A small belt drive in a robot's forearm is tensioned by sliding the motor's plate away from the other pulley. Design the abutment for the tensioning screw.

- Floor: flat aluminium with two M4 threads, 20 mm apart, across the direction of sliding.
- Motor plate: 8 mm thick, lying on the same floor. Its straight edge is 12 mm from the line of the threads and moves by ±2 mm.
- An M4 screw pushes on the middle of that edge with up to 250 N and is locked with a nut.
- The belt runs 23 mm above the floor; everything, heads included, stays below it.
- The room is closed and dry.
- Needed: 600 a year.

The part is a nut with two feet, so a piece of square bar does the job: 10 × 10 mm mild steel, sawn 32 mm long, drilled and tapped in a jig, zinc plated.

Two 4.5 mm holes, 20 mm apart, take the holding screws. Midway between them an M4 thread runs through the block along the sliding direction. It is 5 mm above the floor, so the screw meets the 8 mm plate well within its edge. Ten millimetres of thread is ample for 250 N.

The push tries to tip the block with 250 × 5 = 1,250 N mm. The holding screws are 5 mm from the edge it would tip over, so together they take 250 N, little for two M4.

With the heads the block stands 14 mm high and clears the belt by 9 mm. The flat front gives the lock nut its seat.

The part in CadQuery (millimetres):

```python
"""Tension block."""

import cadquery as cq

SCREW, CLEAR = 4, 4.5
LEFT_FLOOR_X = -62
TENSION_BLOCK, TENSION_X = (10, 32, 10), -67

TENSION_SCREWS = [(0, s * 10) for s in (-1, 1)]

result = (
    cq.Workplane("XY")
    .box(*TENSION_BLOCK, centered=(True, True, False))
    .faces(">Z")
    .workplane(origin=(0, 0, 0))
    .pushPoints(TENSION_SCREWS)
    .hole(CLEAR)
    .faces("<X")
    .workplane(origin=(0, 0, LEFT_FLOOR_X - TENSION_X))
    .hole(SCREW)
)
```
